- Job: chassis and circuit carrier of a micro linear servo. 100,000 a year, one in each.
- Datum: middle of the top face; x along the stroke, y across.
- Airframe: M1 or M1.2 screws at (±7, ±7).
- Mechanism frame, on top: four M0.8 × 2.5 screws come up from below at (−7.8, 4.5), (7.2, 4.5), (−7.2, −5.0) and (−0.3, −5.0), into holes 1.8 deep. Its two 0.55 pegs, 0.5 long, stand at (−7.5, 0.03) and (6.9, 0.03).
- Two motor wires are soldered from below at (3.1, −1.4) and (3.1, −3.0).
- A 6.8 mm gear turns ahead of x = −9.3 and dips below the top face.
- Load: 1.3 N along x, 5.4 above the top face.
- Width at most 19. Every 0.05 g counts.

The piece has to be stiff, insulating and able to carry copper, so it is FR4 circuit laminate, drilled and routed on a panel.

The screws set the thickness. Through 0.8 mm, 1.7 mm of thread enters the 1.8 mm holes and does not break out at the top.

The airframe holes are 1.3 mm. They lie on the edge line of a 14 mm wide board, so four ears carry them out to 16.9 mm and leave 0.8 mm of laminate outside each hole. Keeping the full width between the ears would add about 0.05 g. The ears' roots have 0.5 mm radii.

The 17 mm length ends at x = −8.5, clear of the gear. The frame's screw holes are 1.0 mm, except the one at x = −7.8. That one is 0.9 mm, to keep 0.25 mm of laminate to the front edge. The peg holes are 0.75 mm.

CAD program (CadQuery, mm):

```python
"""Board. Here z = 0 is the underside; the brief's datum, the top face, lies at z = 0.8."""

import cadquery as cq

BOARD_L, BOARD_W, BOARD_WAIST = 17.0, 16.9, 14.0
BOARD_T = 0.8
EAR_W, EAR_ROOT_R = 3.0, 0.5
MOUNT_D, MOUNT_PITCH = 1.3, 14.0  # for M1 or M1.2 screws, with room for DIN 84 heads
SCREW_HOLES_D = (0.9, 1.0, 1.0, 1.0)  # under the lugs; the first lies close to the edge
TEST_HOLE_D = 0.6
TEST_HOLES = [(4.8, 5.9), (3.4, 5.5), (-4.5, 5.0), (-1.7, -5.2)]
VIA_D = 0.3
EDGE_VIAS = [(2.3, 5.5), (-2.4, 5.4), (-3.9, 5.8), (-5.7, 5.4)]
HIDDEN_VIAS = [(5.2, -3.2), (5.2, -4.7), (5.4, 3.5), (-6.4, -1.0), (-7.4, 2.5), (-2.4, -1.7), (0.3, -3.9), (4.2, 3.5)]
MOTOR_HOLES, MOTOR_HOLE_D = [(3.1, -1.4), (3.1, -3.0)], 0.6  # red, blue
SCREW_Y = 1.7
GUIDE_X = -0.3
GUIDE_L = 16.6
GUIDE_W = 4.0
GUIDE_FRONT, GUIDE_BACK = GUIDE_X - GUIDE_L / 2, GUIDE_X + GUIDE_L / 2
WALL = 0.65
SEAT_FRONT = -8.0
SEAT_BACK = 0.8
SEAT_STEP = 0.3  # the seat runs on behind its last lug
LUG_D = 1.6
GUIDE_LUG_Y, MOTOR_LUG_Y = 4.5, -5.0
LUGS = [(x, y) for front, back, y in ((GUIDE_FRONT, GUIDE_BACK, GUIDE_LUG_Y), (SEAT_FRONT, SEAT_BACK - SEAT_STEP, MOTOR_LUG_Y))
        for x in (front + LUG_D / 2, back - LUG_D / 2)]
DOWEL_HOLE_D = 0.75
DOWEL_PITCH = 14.4
DOWELS = [(GUIDE_X + side * DOWEL_PITCH / 2, SCREW_Y - (GUIDE_W - WALL) / 2) for side in (-1, 1)]

ears = cq.Workplane("XY").rarray(BOARD_L - EAR_W, 1, 2, 1).rect(EAR_W, BOARD_W).extrude(BOARD_T)
board = (
    cq.Workplane("XY")
    .rect(BOARD_L, BOARD_WAIST)
    .extrude(BOARD_T)
    .union(ears)
    .edges("|Z")
    .edges(cq.selectors.BoxSelector(
        (-BOARD_L / 2 + 1, -BOARD_WAIST / 2 - 0.1, 0),
        (BOARD_L / 2 - 1, BOARD_WAIST / 2 + 0.1, BOARD_T),
    ))
    .fillet(EAR_ROOT_R)
    .faces(">Z")
    .workplane(origin=(0, 0, BOARD_T))
    .rarray(MOUNT_PITCH, MOUNT_PITCH, 2, 2)
    .hole(MOUNT_D)
)
for place, d in zip(LUGS, SCREW_HOLES_D):
    board = board.pushPoints([place]).hole(d)
for places, d in ((DOWELS, DOWEL_HOLE_D), (TEST_HOLES, TEST_HOLE_D), (MOTOR_HOLES, MOTOR_HOLE_D), (EDGE_VIAS + HIDDEN_VIAS, VIA_D)):
    board = board.pushPoints(places).hole(d)

result = board
```
